A movable machine's base ends in a 50 x 50 x 5 mm steel tube with corners rounded to 10 mm, and a pallet guide is attached there by four M8 rods, 200 mm apart, at the middle of the tube's height. Each rod needs a firm threaded anchor on the tube's front face that withstands knocks from pallets and years of unscrewing when the machine moves. The pallet stands 120 mm in front of the tube. Four per machine make 200 a year.

A thread cut straight into the 5 mm tube wall would have only four turns at M8's 1.25 mm pitch. A separate pad, 8 mm thick, gives more than six, and it can be drilled and tapped before it is welded on.

The pad is S235, like the tube, and is cut by laser as a 40 mm square with 2 mm corners. It stays 5 mm inside the tube's height above and below, leaving room for the weld. The tube's flat face is only 30 mm high between its rounded corners, so the pad's upper and lower edges stand 1.3 mm off the tube, and the weld there has to fill that gap. The M8 thread runs right through its centre, since a plain plate can't hold a rod. Its hole is drilled 6.8 mm and tapped. The program draws it at the thread's full 8 mm, so the laser must leave it out. The tube wall behind isn't drilled, so the tube stays closed and the rod finds a stop at the back of the pad.

The pad stands only 8 mm proud, which leaves 112 mm to the pallet for the guide.

The part in CadQuery (millimetres):

```python
"""Guide pad."""

import cadquery as cq

GUIDE_PAD = (40, 40, 8)
CORNER_R = 2
TAP = 8  # M8 right through, drawn at the thread's full 8 mm

result = (
    cq.Workplane("XY")
    .box(*GUIDE_PAD, centered=(True, True, False))
    .edges("|Z")
    .fillet(CORNER_R)
    .faces(">Z")
    .workplane(origin=(0, 0, GUIDE_PAD[2]))
    .hole(TAP)
)
```
